The head is the plate by which a robot's drive leg bolts flat to the body. The wheel carries 2.8 kN, 147 outside the body, which pries at the joint with 410 N m. The wheel also stands 133 ahead of the reducer's shaft, which turns the joint in its own plane with 370 N m; driving forward at the rated 310 N m on the wheel adds 600 N m to that.

In the leg's frame, u is across, s up from the axle, w outward from the body.

- The leg's side plates have inner faces at u ±93.2. A closing plate at s 219 to 224 comes out from the leg's inner face and ends at w 0; the head's lower end lies on its edge and is welded to it.
- The reducer's shaft, collar 36, is at s 371. Its four M8 button-head screws (heads 4.4 high) are on a 100 circle, turned 21° from the diagonals: one way on the right leg, the other way on the left.
- The chain's pins come down to w 11.5.
- A cover's inside is at s 432, with corners of 42 radius about (±62, 390).
- An 18 post for the cover stands at s 285.

Each robot has two legs, so 80 a year.

The leg's sides pry at this plate, so stiffness close to them matters most. I use 7.94 S355, laser-cut, and put four M12 screws at u ±76, s 350 and 404. They are 17 from the side plates, which keeps the bending lever short.

The reducer's screws pass under the chain. On the plain face their heads would reach w 12.3 and meet the pins at 11.5. Counterbores 15 wide and 3.5 deep sink them to 8.8, which leaves 2.7.

The plate has eight of these holes, one set of four for each side's angle. One part then fits both legs, and nobody can mix up left and right.

The upper corners have a radius of 26. Square ones would reach 48 from the cover's corner centre, where only 42 is free. The shaft passes a 46 hole with 5 clear. The plate is powder-coated after welding.

The part in FreeCAD (millimetres):

```python
"""Leg head."""

import math
import FreeCAD as App
import Part
from FreeCAD import Vector

T5 = 4.76
T8 = 7.94
CLEAR = {3: 3.4, 4: 4.5, 5: 5.5, 6: 6.6, 8: 9, 10: 11, 12: 13.5, 16: 16.5, 20: 20.5}
LEG_TILT = 21
LEG_HALF = 98
LEG_TOP = 426
LEG_SHOULDER = 224
CHAIN_CENTRES = 371
LEG_HEAD, LEG_BOLTS = T8, [(u, s) for u in (-76, 76) for s in (350, 404)]  # the leg's sides pry at its head, so that is thick and bolted close to them
REDUCER_COUNTERBORE = (15, 3.5)  # sinks the heads of the reducer's screws clear of the chain's pins
REDUCER_PCD = 100


def sin(a):
    return math.sin(math.radians(a))


def cos(a):
    return math.cos(math.radians(a))


def polar(r, a, about=(0, 0)):
    return about[0] + r * cos(a), about[1] + r * sin(a)


def bolt_circle(pcd, count=4, start=45, about=(0, 0)):
    return [polar(pcd / 2, start + k * 360 / count, about) for k in range(count)]


def bores(d, spots, z0, z1):
    return [Part.makeCylinder(d / 2, z1 - z0, Vector(x, y, z0)) for x, y in spots]


LEG_REDUCER_SCREWS = [spot for s in (-1, 1) for spot in bolt_circle(REDUCER_PCD, 4, 45 + s * LEG_TILT, (0, CHAIN_CENTRES))]  # one set for each side

half, low = LEG_HALF - T5, LEG_SHOULDER - T5
p = Part.makeBox(2 * half, LEG_TOP - low, LEG_HEAD, Vector(-half, low, 0))
top_corners = [e for e in p.Edges if abs(e.CenterOfMass.x) > half - 0.01 and e.CenterOfMass.y > LEG_TOP - 0.01]
p = p.makeFillet(26, top_corners)
p = p.cut(
    bores(46, [(0, CHAIN_CENTRES)], -1, LEG_HEAD + 1)
    + bores(CLEAR[8], LEG_REDUCER_SCREWS, -1, LEG_HEAD + 1)
    + bores(CLEAR[12], LEG_BOLTS, -1, LEG_HEAD + 1)
)
p = p.cut(bores(REDUCER_COUNTERBORE[0], LEG_REDUCER_SCREWS, LEG_HEAD - REDUCER_COUNTERBORE[1], LEG_HEAD + 1))

result = p
Part.show(result)
```
